A centrifuge's lid is a 3 mm steel plate, 536 mm wide, that needs stiffening from front to back along two lines 243 mm either side of its middle, directly above the hinges. Measured from the rotor's axis, the hinge pins lie 305 mm behind, the lock holds the lid 302 mm in front, and a gas spring near the left line, rated 350 N extended, pushes up with about 430 N at 205 mm behind when the lid is shut. On these lines the plate runs from 269 mm in front to 316 mm behind, and a moulded skin above it leaves 16 mm of height at 245.5 mm from the middle, less further out, and is rounded at its rear edge; the space is dry, and 3,000 lids a year need 6,000 stiffeners.

The spring pushes close to the hinge while the lock holds the far end, so the lid bends like a beam. The moment is 430 × 0.100 × 0.507 / 0.607 ≈ 36 N m, nearly all on the left side.

A 15 × 5 mm flat bar of S235 stood on edge takes it. Its section modulus is 5 × 15² / 6 = 188 mm³, so even without help from the plate the stress is 35,900 / 188 ≈ 191 MPa, below the yield of 235 MPa. On edge, one bar is stiffer than the whole plate: 5 × 15³ / 12 = 1,406 mm⁴ against 536 × 3³ / 12 = 1,206 mm⁴. The skin allows no more height, with about 1 mm left above the bar.

It is 579 mm long, almost the plate's full length, and so ties spring, hinge and front together. Both ends are sawn at 45°, which keeps the rear one away from the skin's rounded edge. Sawn bar needs no tooling, and steel like the plate's welds to it easily.

The model, in CadQuery:

```python
"""Lid rib."""

import cadquery as cq

RIB_W, RIB_H, RIB_ENDS = 5, 15, (-265, 314)

rib = (
    cq.Workplane("YZ")
    .polyline([
        (RIB_ENDS[0], 0),
        (RIB_ENDS[1], 0),
        (RIB_ENDS[1] - RIB_H, RIB_H),
        (RIB_ENDS[0] + RIB_H, RIB_H),
    ])
    .close()
    .extrude(RIB_W / 2, both=True)
)

result = rib
```
